Two of these rods, 2,000 a year, guide the carriage of a bench machine that should stay light to carry. Each is clamped in two bought supports with 16 mm bores, 16 mm wide and 290 mm apart over their outer faces, and carries a slider with dry PTFE bushes that close to about 16.04 mm when pressed in and should run with roughly 0.1 mm of play. The slider brings up to 150 N downward anywhere between the supports and, at the end of its travel, with its middle 23 mm from one of them, 490 N upward; the rods get wet and greasy and are washed every day.

A tube is enough here. Over the 258 mm between supports, 150 N at mid-span gives 150 x 258 / 4 = 9.7 Nm. A 16 x 1 mm tube has a section modulus of about 162 mm³, so it sees 60 MPa. At the end of the travel 490 N x 23 mm = 11 Nm gives 70 MPa, and some tilt adds to that; 304 yields at about 215. A solid rod would weigh about 450 g against 105 g.

The material is 304 for the wash. The tube is sawn, faced and ground to 15.95 mm, which gives the bushes 0.09 mm of play and still fits the clamps.

An open tube would collect grease and water, so both ends take bought plugs. The rod is cut to 284 mm, which leaves 3 mm at each end for a plug's head to finish flush with the support. Chamfers of 0.5 mm on the outer edges let the rod enter the PTFE without shaving it.

CAD program (FreeCAD, mm):

```python
"""Guide rod."""

import FreeCAD as App
import Part
from FreeCAD import Vector

EDGE = 0.5  # chamfers
ROD_SPAN = 290
ROD_BORE, ROD_PLAY = 16, 0.05
ROD_INSIDE = 14
PLUG_HEAD = 3
ROD_L = ROD_SPAN - 2 * PLUG_HEAD


def ring(inside, outside, length):
    return Part.makeCylinder(outside / 2, length).cut(Part.makeCylinder(inside / 2, length))


rod = ring(ROD_INSIDE, ROD_BORE - ROD_PLAY, ROD_L)
outer_edges = [
    e for e in rod.Edges
    if isinstance(e.Curve, Part.Circle) and e.Curve.Radius > ROD_INSIDE / 2 + EDGE
]
result = rod.makeChamfer(EDGE, outer_edges)
Part.show(result)
```
